- Protects the left wing's leading edge, in soft bead foam, from twigs, stubble and handling.
- The edge is straight and 268 mm long, swept 36.5°, between a bend in the wing at its inner end and a winglet at its outer end.
- Wing section at the inner end: chord 159.5 mm, about 20 mm thick. At the outer end: 76.5 mm and about 10 mm. The guard follows the nose of this changing shape, and is glued to it.
- It must not disturb the airflow noticeably, and it weighs on a 350 g aircraft, so a few grams at most.
- Used outdoors, in sun and wet grass.
- 10,000 a year.

A thin hard skin spreads the push of a twig over the foam behind it. PETG sheet is tough and forms easily. At 0.4 mm the guard weighs about 2.6 g (256 × 20 × 0.4 mm at 1.27 g/cm³).

Vacuum forming over a copy of the wing's nose gives the changing section in one pull; the strip is then trimmed. It wraps back 8 mm behind the leading edge on both faces. Over that depth the section still widens, so the strip lifts off its tool and pushes straight onto the wing.

It is 256 mm long. It stops 8 mm short of the bend, so it never has to follow the corner, and 4 mm short of the tip, clear of the winglet joint.

The model, in CadQuery:

```python
"""Left edge guard."""

import math
import cadquery as cq

STATIONS = (0.012, 0.05, 0.12, 0.21, 0.32, 0.45, 0.6, 0.76, 0.9)
WING_FOIL = (0.26, 0.52, 0.77, 0.94, 1, 0.9, 0.66, 0.35, 0.12)
TRAILING_EDGE = 3  # the thinnest free edge that the beads fill
KINK = ((78, 26.5, 0), (76, 186, 0), 12.6, 6.2, WING_FOIL)
TIP = ((293.5, 186, 0), (286.5, 262.5, 5.5), 6.7, 2.6, WING_FOIL)
GUARD_FROM, GUARD_END, GUARD_DEPTH, GUARD_T = 8, 4, 8, 0.4  # measured along the leading edge from the kink and from the tip


def skin_point(lead, trail, height, station, share):
    """A point of an aerofoil's top skin, or of its underside if height is negative."""
    rise = height * share + math.copysign(station * TRAILING_EDGE / 2, height)
    return cq.Vector(lead) + (cq.Vector(trail) - cq.Vector(lead)) * station + cq.Vector(0, 0, rise)


EDGE = cq.Vector(TIP[0]) - cq.Vector(KINK[0])
EDGE_WAY = EDGE.normalized()
GUARD_PLANE = cq.Plane(
    origin=cq.Vector(KINK[0]) + EDGE_WAY * GUARD_FROM,
    xDir=EDGE_WAY,
    normal=EDGE_WAY.cross(cq.Vector(0, 0, 1)),
)
GUARD_LENGTH = EDGE.Length - GUARD_FROM - GUARD_END


def aerofoil(lead, trail, height, depth, foil):
    """A wing section: one curve from the trailing edge round the nose and back, and a blunt edge."""
    top, under = (
        [skin_point(lead, trail, h, s, f) for s, f in zip((*STATIONS, 1), (*foil, 0))]
        for h in (height, -depth)
    )
    points = top[::-1] + [cq.Vector(lead)] + under
    steps = [math.sqrt(s) for s in (*STATIONS, 1)]
    skin = cq.Edge.makeSpline(points, parameters=[-s for s in steps[::-1]] + [0.0] + steps)
    return cq.Wire.assembleEdges([skin, cq.Edge.makeLine(points[-1], points[0])])


def edge_loft(grow):
    """The outer panel, thickened by grow round its nose, in the guard's axes."""
    ahead = cq.Vector(0, -grow / EDGE_WAY.x, 0)
    sections = [
        aerofoil(cq.Vector(lead) + ahead, trail, height + 1.3 * grow, depth + 1.6 * grow, foil)
        for lead, trail, height, depth, foil in (KINK, TIP)
    ]
    return GUARD_PLANE.toLocalCoords(cq.Solid.makeLoft(sections, True))


nose = (
    cq.Workplane("XY")
    .box(GUARD_LENGTH, 40, GUARD_DEPTH + 5, centered=False)
    .translate((0, -20, -GUARD_DEPTH))
)
guard = cq.Workplane(obj=edge_loft(GUARD_T)).intersect(nose).cut(edge_loft(0))

result = guard
```
